Roof of a drone's battery bay, which also carries the main circuit board. Datum: craft centre at the body's seam; y to the rear, z up.

- Body bosses: tops at z -10, at (±30, ±27), for 2 mm screws.
- Battery below: 35 wide, 85 long, top at z -20.7, may swell 0.8. It slides out to the rear and must not rise in flight.
- Its mated plug, 32 x 13.5 x 7, lies loose on top, beside a smaller one 10 x 7.5 x 4.
- Battery door: inner face at y 51 at z -20 and y 52.4 at z -10. It needs a stop against being pushed in.
- Board: 60 x 54, underside at z -1, holes at (±24, ±22). Two 2.4 mm battery leads reach it from below at y 22.
- A clamp plate over the leads, at y 30, has screws at x ±9.5 and its underside at z -4.8.
- 100,000 a year.

One ABS moulding does four jobs: it roofs the bay, holds the pack down, stops the door and carries the board.

The plate is 66 x 60 x 1.5 mm, with a tongue at the rear under the lead clamp. Two ribs hang from it at x ±16 and end at z -19.9, just where a swollen pack would touch. Between them is a space 31 mm wide and about 10 mm high, in which both plugs lie without jamming the pack as it slides. The ribs run back to within 0.1 mm of the shut door and follow its slope, so a push on the door lands on them.

On top, four 7.5 mm posts raise the board and leave room for the battery leads beneath it. Two shorter posts take the clamp. Low lips stiffen the side edges, and five slots cross the middle. Everything draws straight up or down, so the mould is a plain two-part one.

The part in build123d (millimetres):

```python
"""Tray. The roof of the battery bay, which carries the main board. Its two ribs hold the pack down, fence in the plugs and stop the door."""

import math
from build123d import *

WALL = 1.4  # shells
DRAFT = 0.7
PILOT = 1.6
CLEAR = 2.3
BOSS = 4.4
BAY_REAR = 49
BAY_BOTTOM = -44
BAY_LEAN = 8
BATTERY = (35, 85, 18)
BATTERY_Z = -38.7
BATTERY_SWELL = 0.8
TRAY, TRAY_Z, TRAY_SCREWS, TRAY_SLOTS, TRAY_SLOT = (66, 60, 1.5), -10, (60, 54), 5, (27, 5)
TRAY_RIB_X = 16
TRAY_RIB_LENGTH = 48
TRAY_SLOT_PITCH = 10
BOARD_Z = TRAY_Z + 9
BOARD_SCREWS = (48, 44)
LEAD_PLATE_Y = 30
LEAD_PLATE = (26, 5.5)
LEAD_SCREW_X = 9.5
LEAD_PLATE_Z = TRAY_Z + 5.2
LEAN = math.radians(BAY_LEAN)


def slope(angle):
    return math.tan(math.radians(angle))


def peg(d, z0, z1, draft=DRAFT):
    """A round post or hole, d across at z0, that widens toward z1."""
    base = Plane((0, 0, z0), z_dir=(0, 0, math.copysign(1, z1 - z0)))
    high = abs(z1 - z0)
    return Solid.make_cone(d / 2, d / 2 + high * slope(draft), high, base) if draft else Solid.make_cylinder(d / 2, high, base)


def pilot(mouth, floor):
    """The hole for a tapping screw."""
    return peg(PILOT + 0.05, mouth, floor, -0.6)


def drafted(outline, z0, z1, draft=DRAFT):
    """A prism that has the outline at z0 and widens toward z1, or narrows if the draft is negative."""
    rim = outline.face().outer_wire()
    if draft > 0:
        rim, z0, z1 = rim.offset_2d(abs(z1 - z0) * slope(draft), Kind.INTERSECTION), z1, z0
    base = Face(rim).moved(Location((0, 0, z0)))
    way = Vector(0, 0, z1 - z0)
    base = base if base.normal_at().dot(way) > 0 else -base
    return Solid.extrude_taper(base, way, abs(draft)) if draft else Solid.extrude(base, way)


def patch(x0, x1, y0, y1, corner=0):
    with BuildSketch() as outline:
        with Locations(((x0 + x1) / 2, (y0 + y1) / 2)):
            if corner:
                RectangleRounded(abs(x1 - x0), abs(y1 - y0), corner)
            else:
                Rectangle(abs(x1 - x0), abs(y1 - y0))
    return outline.sketch


def rib(x0, x1, y0, y1, z0, z1, draft=DRAFT, corner=0):
    return drafted(patch(x0, x1, y0, y1, corner), z0, z1, draft)


def door_face(z, depth=0):
    """The y of the door's outer face at a height, or of a plane so deep behind it."""
    return BAY_REAR + (z - BAY_BOTTOM) * math.tan(LEAN) - depth / math.cos(LEAN)


top, low, stop = TRAY_Z + TRAY[2], BATTERY_Z + BATTERY[2] + BATTERY_SWELL, lambda z: door_face(z, WALL + 0.1)
with BuildPart() as hold_down:
    with BuildSketch(Plane.YZ):
        Polygon((-TRAY_RIB_LENGTH / 2, TRAY_Z), (0.2 - TRAY_RIB_LENGTH / 2, low), (stop(low) - 6, low), (stop(low + 3), low + 3), (stop(TRAY_Z), TRAY_Z), align=None)
    extrude(amount=1, both=True)
    add(rib(-0.5, 0.5, -TRAY[1], TRAY[1], low, TRAY_Z), mode=Mode.INTERSECT)
with BuildPart() as tray:
    with BuildSketch(Plane.XY.offset(TRAY_Z)):
        RectangleRounded(*TRAY[:2], 3)
        with Locations((0, LEAD_PLATE_Y - 2)):
            Rectangle(2 * TRAY_RIB_X, LEAD_PLATE[1] + 4)
        add([patch(s * (TRAY_RIB_X - 1.5), s * (TRAY_RIB_X + 1.5), 0, stop(TRAY_Z) - 1, 1) for s in (1, -1)])
        with GridLocations(0, TRAY_SLOT_PITCH, 1, TRAY_SLOTS):
            SlotOverall(*TRAY_SLOT, mode=Mode.SUBTRACT)
        with GridLocations(*TRAY_SCREWS, 2, 2):
            Circle(CLEAR / 2, mode=Mode.SUBTRACT)
    extrude(amount=TRAY[2])
    with GridLocations(2 * TRAY_RIB_X, 0, 2, 1):
        add(hold_down.part)
    with GridLocations(TRAY[0] - 2, 0, 2, 1):
        add(rib(-0.5, 0.5, -TRAY_RIB_LENGTH / 2 + 2, TRAY_RIB_LENGTH / 2 - 2, top + 2, top))
    with GridLocations(*BOARD_SCREWS, 2, 2):
        add(peg(BOSS, BOARD_Z, top))
        add(pilot(BOARD_Z, top), mode=Mode.SUBTRACT)
    with Locations((0, LEAD_PLATE_Y)), GridLocations(2 * LEAD_SCREW_X, 0, 2, 1):
        add(peg(BOSS, LEAD_PLATE_Z, top))
        add(pilot(LEAD_PLATE_Z, TRAY_Z), mode=Mode.SUBTRACT)

result = tray.part
```
